Please design the cover that closes the inboard side of a hub-motor wheel and carries one of its two bearings. It turns with the wheel, in rain and dirt. z = 0 is the wheel's middle, and inboard is negative.

The rim's end face is at z = −28, 134 mm across, with a 109.06 mm bore and six M4 threads on a 122 mm circle. The bearing is 20 × 42 × 12, and its inner ring stands against an axle collar at z = −22. A 20 × 35 × 7 shaft seal keeps the weather from it. The fixed leg starts at z = −44. Coil ends reach z = −25.5, between diameters 75 and 97. The motor's fixed leads come to them from the axle and reach z = −27.

Cornering one way puts up to 840 N radially on the bearing. The other way puts 360 N on it radially and 360 N along the axle, pulling the wheel outward. Yearly need: 80.

Bearing seat, seal seat and rim spigot must share one axis, so this is a turned part in 6061. A spigot of 109 mm, 2 mm long, centres it in the rim. The 4 mm flange has six clearance holes for the M4 screws. It is bedded on the rim in liquid gasket, as water would pass the spigot's 0.06 mm of play.

The load always points to the ground while the cover turns, so the outer ring would creep in a loose seat. Its bore is 41.98 mm for a press fit, 12 mm long, from z = −34 to −22. The shoulder at z = −34 carries the outward pull into the bearing. Behind it an 8 mm deep, 35 mm bore takes the seal.

The boss ends at z = −42, 2 mm short of the leg. From the boss the web tapers from 8.5 to 4.1 mm at the spigot, thick where the bearing load bends it most. Its inner face at z = −28.5 leaves 3 mm to the coil ends and 1.5 mm to the leads.

The model, in CadQuery:

```python
"""Inner cover."""

import cadquery as cq

RIM_W = 56
COVER_D = 132
COVER_T = 4
COVER_TIP = 42
COVER_PCD = 122
MAGNET_RING = (112, 102)
INNER_BEARING_Z = -34
CLEAR = {2: 2.4, 3: 3.4, 4: 4.5, 5: 5.5, 6: 6.6, 8: 9}
TIGHT = 0.02

INNER_BEARING = (20, 42, 12)
SEAL = (20, 35, 7)
COLLAR_Z = INNER_BEARING_Z + INNER_BEARING[2]

half, spigot, bore = -RIM_W / 2, MAGNET_RING[0] / 2 - 1.5, (INNER_BEARING[1] - TIGHT) / 2
face = half - COVER_T

profile = [
    (SEAL[1] / 2, -COVER_TIP + 0.5),
    (SEAL[1] / 2 + 0.5, -COVER_TIP),
    (26 - 1, -COVER_TIP),
    (26, -COVER_TIP + 1),
    (26, face - 5),
    (54, face),
    (COVER_D / 2 - 1, face),
    (COVER_D / 2, face + 1),
    (COVER_D / 2, half),
    (spigot, half),
    (spigot, half + 2 - 0.5),
    (spigot - 0.5, half + 2),
    (spigot - 4, half + 2),
    (spigot - 4, half - 0.5),
    (26, half - 0.5),
    (26, COLLAR_Z - 0.5),
    (26 - 0.5, COLLAR_Z),
    (bore + 0.5, COLLAR_Z),
    (bore, COLLAR_Z - 0.5),
    (bore, INNER_BEARING_Z),
    (SEAL[1] / 2, INNER_BEARING_Z),
]
cover = cq.Workplane("XZ").polyline(profile).close().revolve(360, (0, 0, 0), (0, 1, 0))

holes = (
    cq.Workplane("XY", origin=(0, 0, face))
    .polarArray(COVER_PCD / 2, 15, 360, 6)
    .circle(CLEAR[4] / 2)
    .extrude(COVER_T)
)

result = cover.cut(holes)
```
